A 1.3 kg servomotor lies across a robot's lower arm and drives the elbow by a toothed belt. It is lowered through a window in the arm, and this part hangs it there.
- Motor: 60 mm square, 50 mm pilot 2.5 mm high, four 4.5 mm holes on a 70 mm circle at 45° to its sides; flange 6 mm thick, screwed from behind.
- Arm: flat face level with the motor's face; window 64 mm wide, reaching along the arm from 36.4 mm below the motor's axis to 34.6 mm above it; four M4 threads round the motor's axis, 54 mm apart across the arm and 90 mm along it.
- The belt runs along the arm. It is fitted slack and tightened by shifting the motor.
- Belt pull about 120 N at the motor's peak; the arm swings at 180°/s.
- Quantity: 450 a year.

The plate bridges the window and lies on the arm's outer face, with the motor hanging behind it. Plate and motor go in and out as one unit, from the belt side.

I cut it by laser from 4 mm S235, 104 × 66 mm with 5 mm corners, and have it zinc-plated. Four slots along the arm let it slide 1.5 mm each way. At mid-travel the motor has at least 4.6 mm of window beyond each end, so it never touches.

The four motor screws go into M4 threads in the plate. An M4 × 10 passes the 6 mm flange and fills the plate's 4 mm exactly, so no tip stands out toward the belt. The 50.4 mm centre hole clears the pilot. Four screws, spread 90 × 54 mm, hold the belt's pull by friction.

CAD program (FreeCAD, mm):

```python
"""Elbow motor plate."""

import FreeCAD as App
import Part
from FreeCAD import Vector
from math import cos, radians, sin

CENTRE = (0, 0)
CLEAR = {3: 3.4, 4: 4.5, 5: 5.5, 6: 6.6, 8: 9}
MOTOR_200 = {"pilot": 50, "circle": 70, "screws": 4}
ELBOW_PLATE = {"motor": MOTOR_200, "size": (104, 66), "thick": 4, "slots": (90, 54)}


def polar(r, angle, at=CENTRE):
    return at[0] + r * cos(radians(angle)), at[1] + r * sin(radians(angle))


def circle(d, count=8, at=CENTRE, turn=0):
    """Evenly spaced points that straddle the first axis, unless they are turned."""
    return [polar(d / 2, (k + 0.5) * 360 / count + turn, at) for k in range(count)]


def corners(size, at=CENTRE):
    return [(at[0] + i * size[0] / 2, at[1] + j * size[1] / 2) for i in (-1, 1) for j in (-1, 1)]


def drill(d, at, thick):
    return Part.makeCylinder(d / 2, thick + 2, Vector(at[0], at[1], -1))


def slot(length, width, at, thick):
    """A slot along X, with its length taken between the centres of its ends."""
    x, y = at
    h, r = length / 2, width / 2
    a, b = Vector(x - h, y - r, -1), Vector(x + h, y - r, -1)
    c, d = Vector(x + h, y + r, -1), Vector(x - h, y + r, -1)
    wire = Part.Wire([
        Part.LineSegment(a, b).toShape(),
        Part.Arc(b, Vector(x + h + r, y, -1), c).toShape(),
        Part.LineSegment(c, d).toShape(),
        Part.Arc(d, Vector(x - h - r, y, -1), a).toShape(),
    ])
    return Part.Face(wire).extrude(Vector(0, 0, thick + 2))


plate = ELBOW_PLATE
motor = plate["motor"]
length, width = plate["size"]
thick = plate["thick"]

blank = Part.makeBox(length, width, thick, Vector(-length / 2, -width / 2, 0))
uprights = [e for e in blank.Edges if e.BoundBox.ZLength > thick / 2]
blank = blank.makeFillet(5, uprights)

cuts = [drill(motor["pilot"] + 0.4, CENTRE, thick)]
# The slots let the motor slide to tension its belt.
cuts += [slot(3, CLEAR[4], p, thick) for p in corners(plate["slots"])]
# motor screws
cuts += [drill(4, p, thick) for p in circle(motor["circle"], motor["screws"])]

result = blank.cut(cuts)
Part.show(result)
```
